One end of a shaft's half turn needs its own signal, adjustable without disturbing the others. The part sits on a 24.96 mm shaft, on top of another switching ring, whose top is the datum. Its sensor is an 8 mm inductive one for up to 2 mm on steel, centred 2.6 mm below the datum, with its tip 21.6 mm from the axis at 35°. Angles run anticlockwise seen from above, and the shaft returns to this end anticlockwise; the signal should come 2° before it stops. The ring below is 32 mm across, with lobes at -37° to -17° and 170° to 190° when the shaft is there. A flange turns 4.9 mm above the datum, and a neck of 18.4 mm radius ends 7.6 mm below it. The setting must be reachable from 270° in this position. Yearly quantity: 1,200.

The sensor looks at a level below this part's seat, so the lobe has to reach down past the ring underneath. I give it a finger 6.4 mm long, which with the lobe above it covers nearly the whole height of the sensor face and stays 1.2 mm above the neck. Its inner side is at 16.2 mm, 0.2 mm clear of the lower ring, and its outer side at 20.5 mm, 1.1 mm from the sensor.

The lobe spans 17° to 37°. On the way back its leading edge passes 35° with 2° still to go. At the stop that edge is 0.7 mm past the sensor's centre, so about 60% of the face is covered; the exact switching point is set by turning the ring. The nearest lobe of the ring below is 34° away, so either can be reset without touching the other.

The ring itself is 32 mm across and 4.6 mm high, which leaves 0.3 mm under the flange and room for an M3 set screw at 270°. It is milled from free-cutting steel, because the sensor's 2 mm range holds for steel, and nickel-plated.

CAD program (FreeCAD, mm):

```python
"""Start cam."""

import math
import FreeCAD as App
import Part
from FreeCAD import Vector

LEAD = 0.3
UPPER_BEARING = (25, 28.8, 29.3, 37)
CAM_D = 32
LOBE_R = 20.5
LOBE_FILLET = 2.1
START_LOBE, START_H, FINGER_L, FINGER_GAP = (17, 37, LOBE_R), 4.6, 6.4, 0.2  # its lobe reaches down beside the cam ring
CAM_BORE = UPPER_BEARING[0]
START_SCREW = 3


def polar(r, angle):
    return Vector(r * math.cos(math.radians(angle)), r * math.sin(math.radians(angle)), 0)


def arc(r, start, end, centre=Vector(0, 0, 0)):
    points = [centre + polar(r, a) for a in (start, (start + end) / 2, end)]
    return Part.Arc(*points).toShape()


def line(a, b):
    return Part.LineSegment(a, b).toShape()


def cam_outline(start, end, r):
    # the fillets touch the cam's circle and the lobe's straight sides
    centre_r = CAM_D / 2 + LOBE_FILLET
    turn = math.degrees(math.asin(LOBE_FILLET / centre_r))
    side_r = math.sqrt(centre_r**2 - LOBE_FILLET**2)
    return Part.Face(Part.Wire([
        arc(CAM_D / 2, end + turn, start - turn + 360),
        arc(LOBE_FILLET, start + 180 - turn, start + 90, polar(centre_r, start - turn)),
        line(polar(side_r, start), polar(r, start)),
        arc(r, start, end),
        line(polar(r, end), polar(side_r, end)),
        arc(LOBE_FILLET, end + 270, end + 180 + turn, polar(centre_r, end + turn)),
    ]))


def finger_outline(start, end, r):
    inner = CAM_D / 2 + FINGER_GAP
    return Part.Face(Part.Wire([
        line(polar(inner, start), polar(r, start)),
        arc(r, start, end),
        line(polar(r, end), polar(inner, end)),
        arc(inner, end, start),
    ]))


cam = cam_outline(*START_LOBE).extrude(Vector(0, 0, START_H))
finger = finger_outline(*START_LOBE).extrude(Vector(0, 0, -FINGER_L))
cam = cam.fuse(finger).removeSplitter()

bore = Part.makeCylinder(CAM_BORE / 2, START_H)
lead = Part.makeCone(CAM_BORE / 2 + LEAD, CAM_BORE / 2, LEAD)
# the screw's hole runs from outside the ring into the bore
screw = Part.makeCylinder(START_SCREW / 2, 6, Vector(0, -CAM_D / 2 - 1, START_H / 2), Vector(0, 1, 0))

result = cam.cut(bore).cut(lead).cut(screw).removeSplitter()
Part.show(result)
```
